Both ends of each metering bore in a lubricant divider need a removable closure that also stops the piston. Taking the annular steel seat as datum, the hole has a 12 mm pocket 2.5 mm deep outside it; inside come a 10.3 mm seal bore with a 10.6 mm mouth, 1.5 mm deep, and then an M10 x 1 thread down to 8.6 mm. The piston must stop 6.5 mm inside the seat whatever the tightening, and nothing may stand out of the pocket. Lubricant at 300 bar acts on the whole seal bore, a piston pushes with up to 1,150 N, a 1 mm cord O-ring of 8.5 mm bore is available, and 32,000 closures are used each year.

The stop has to stay put, so an 11.8 mm head seats steel on steel and the length from head to tip, 6.5 mm, sets the piston's travel. Pressure pushes with 83 mm² x 30 N/mm² = 2.5 kN. Tightened to 7 Nm, the plug holds about 4.7 kN, which puts 220 N/mm² on the seat.

An 8.7 mm neck under the head holds the O-ring with a 0.8 mm gap, a 20% squeeze. It also serves as the thread's undercut.

At 32,000 a year, cold heading forms the head and its 6 mm hexagon socket in one go. The thread is then rolled, and neck and length are turned in one chucking. The socket is 3.5 mm deep and so reaches 1 mm into the neck. The ring of steel left there, 28 mm², carries the preload at about 165 N/mm². The head is 2.5 mm high and lies flush.

The part in OpenSCAD (millimetres):

```openscad
// Bore plug.

$fn = 96;

EDGE = 0.3;
PLUG_HEAD_D = 11.8;
PLUG_KEY = 6;
PLUG_HEAD_H = 2.5;  // at 7 Nm the head seats steel on steel, and so fixes the stroke
PLUG_SOCKET = 3.5;
PLUG_NECK = 8.7;
PLUG_NECK_L = 1.5;
PLUG_D = 10;
PLUG_L = 6.5;
PLUG_END = 0.6;
SOCKET_LEAD = 0.4;  // lead-in of the plugs' hexagon sockets
eps = 0.01;

// The room of a hexagon socket with its lead-in.
module socket(key, depth) {
    corner = key / 2 / cos(30);
    translate([0, 0, -depth])
        cylinder(r = corner, h = depth + eps, $fn = 6);
    rotate_extrude()
        polygon([
            [0, -SOCKET_LEAD],
            [key / 2 - 0.1, -SOCKET_LEAD],
            [corner + 0.1, 0],
            [corner + 0.1, eps],
            [0, eps]
        ]);
}

module body() {
    rotate_extrude()
        polygon(concat(
            [
                [0, -PLUG_L],
                [PLUG_D / 2 - PLUG_END, -PLUG_L],
                [PLUG_D / 2, -PLUG_L + PLUG_END],
                [PLUG_D / 2, -PLUG_NECK_L],
                [PLUG_NECK / 2, -PLUG_NECK_L],
                [PLUG_NECK / 2, 0],
                [PLUG_HEAD_D / 2, 0]
            ],
            [for (a = [0 : 7.5 : 90])
                [PLUG_HEAD_D / 2 - EDGE + EDGE * cos(a),
                 PLUG_HEAD_H - EDGE + EDGE * sin(a)]],
            [[0, PLUG_HEAD_H]]
        ));
}

difference() {
    body();
    translate([0, 0, PLUG_HEAD_H])
        socket(PLUG_KEY, PLUG_SOCKET);
}
```
